Needed: the turquoise circus cap of a toy elephant, lit from inside by one lamp. The datum is the middle of the ridge on top of the head.

- The head's top is a deck 1.4 mm thick, about 55 mm across and 39 mm fore and aft. It falls 9 degrees to the front and to the back from a ridge that runs across. The cap covers it.
- The head is made of a front and a back shell that meet at the ridge. Where they meet, they leave two slots, 11 mm to each side, 1.7 mm wide and 6.3 mm long fore and aft. The cap is put on one shell before the other closes.
- The lamp is 5 mm thick and stands 5.7 mm over the ridge.
- A child may pull the cap with 70 N; it must not come off.
- 100,000 are needed a year, for use indoors.

Since the head closes round the slots, the cap needs neither screw nor snap: the shells can trap it. Two tabs reach down through the deck. Each is 10 mm long but notched to a 6 mm waist where the deck passes, so it overhangs the 6.3 mm slot by about 1.85 mm at each end. The notches follow the deck's slope, which lets the cap slide onto the first shell.

A pull of 70 N puts 35 N on each waist of 6 × 1.4 mm, about 4 MPa.

The material is translucent ABS, so the lamp lights the whole cap. It is moulded with an upward draw, and two side slides form the notches. The wall is 1.4 mm. The crown rises 10 mm over the ridge and clears the lamp. The rim and the notches' upper faces are drawn 0.25 mm over the deck, and the notches' lower faces 0.05 mm under it. This leaves the cap 0.3 mm of play up and down, so that it can't hold the shells apart; it may settle until its rim lies on the deck.

The model, in build123d:

```python
"""Cap."""

import math
from build123d import *

DRAFT = 0.7  # degrees on ribs, bosses and cores
HEAD_WALL = 1.4
CROWN_FALL = 9
CAP_HALF = [(0, -22), (19, -19), (27.5, -6), (26.6, 0), (23.4, 5.3), (18.5, 8), (14, 7.8), (8, 9.2), (0, 10)]  # over the deck's ridge
CAP_CENTRE, CAP_BACK, CAP_FRONT, CAP_FULL, CAP_GAP = (0, -7), 20.3, 18.5, (2.8, 2.6), 0.25
CAP_TAB_X, CAP_TAB_T, CAP_TAB_L, CAP_WAIST, CAP_TAB_DROP = 11, 1.4, 10, 6, 4.6


def symmetric(half):
    """A closed outline from its right half, which starts and ends on the middle line."""
    return half + [(-x, y) for x, y in half[-2:0:-1]]


def rim(outline, grow=0, count=56):
    """Evenly spaced points on the smooth curve through an outline, moved outward by grow."""
    curve = Edge.make_spline([Vector(*p) for p in outline], periodic=True)
    return [curve.position_at(k / count) + curve.tangent_at(k / count).cross(Vector(0, 0, grow)) for k in range(count)]


def ring(points):
    return Wire([Edge.make_spline(points, periodic=True, parameters=list(range(len(points) + 1)))])


def dome(outline, centre, depth, full, grow=0, under=0, lean=0, tilt=0):
    """A cushion lofted over an outline, depth high over its centre. full: 2 is round, 4 nearly square, along X and along Y.
    lean gives draft, tilt thins it toward +Y. It runs a little past Z = 0, or closes again at the depth under."""
    points, sections = rim(outline, grow), []
    for k in range(-11 if under else -2, 12):
        angle = math.radians(87 * k / 11)
        rise = math.sin(angle) / (math.cos(angle) ** full[1] + abs(math.sin(angle)) ** full[1]) ** (1 / full[1])
        fx, fy = ((1 - abs(rise) ** n) ** (1 / n) * (1 - lean * rise) for n in full)
        flat = [(centre[0] + (p.X - centre[0]) * fx, centre[1] + (p.Y - centre[1]) * fy) for p in points]
        height = rise * (grow + (under if under and rise < 0 else depth))
        sections.append(ring([Vector(x, y, height * (1 - tilt * (y - centre[1]))) for x, y in flat]))
    return Solid.make_loft(sections)


def slope(run, draft=DRAFT):
    return abs(run) * math.tan(math.radians(draft))


def rib(x0, x1, y0, y1, tip, root):
    """A rib or core along Z, of these sizes at its tip and drafted toward its root."""
    ends = [(tip, 0), (root, slope(root - tip))]
    (x0, x1), (y0, y1) = sorted((x0, x1)), sorted((y0, y1))
    return Solid.make_loft([Wire.make_polygon([(x0 - g, y0 - g, z), (x1 + g, y0 - g, z), (x1 + g, y1 + g, z), (x0 - g, y1 + g, z)]) for z, g in ends], ruled=True)


def under_deck(drop=0, reach=100):
    """All that lies under the crown's deck, with the ridge at the origin."""
    fall = slope(reach, CROWN_FALL)
    corners = [(0, 0), (reach, -fall), (reach, -reach), (-reach, -reach), (-reach, -fall)]
    return Solid.extrude(Face(Wire.make_polygon([(-reach, y, z - drop) for y, z in corners])), (2 * reach, 0, 0))


def cap_skin(grow=0):
    return Plane.XZ.location * dome(symmetric(CAP_HALF), CAP_CENTRE, CAP_BACK, CAP_FULL, grow, CAP_FRONT)


def cap_notches(side):
    """The two notches of one tab, which the deck slides into, carried out sideways."""
    with BuildPart() as notches:
        with Locations(*[(side * (CAP_TAB_X + 18), s * (CAP_WAIST / 2 + 1.5), 0) for s in (1, -1)]):
            Box(40, 3, 10)
        add(under_deck(-CAP_GAP), mode=Mode.INTERSECT)
        add(under_deck(HEAD_WALL + 0.05), mode=Mode.SUBTRACT)
    return notches.part


def cap_outside():
    with BuildPart() as cap:
        add(cap_skin())
        add(under_deck(-CAP_GAP))
    return cap.part


def cap_hollow():
    with BuildPart() as room:
        add(cap_skin(-HEAD_WALL))
        add(under_deck(-CAP_GAP, 110))
        for s in (1, -1):
            tab = rib(s * CAP_TAB_X - CAP_TAB_T / 2, s * CAP_TAB_X + CAP_TAB_T / 2, -CAP_TAB_L / 2, CAP_TAB_L / 2, -CAP_TAB_DROP, 10)
            add(tab - cap_notches(s), mode=Mode.SUBTRACT)
    return room.part


with BuildPart() as cap:
    add(cap_outside())
    add(cap_hollow(), mode=Mode.SUBTRACT)

result = cap.part
```
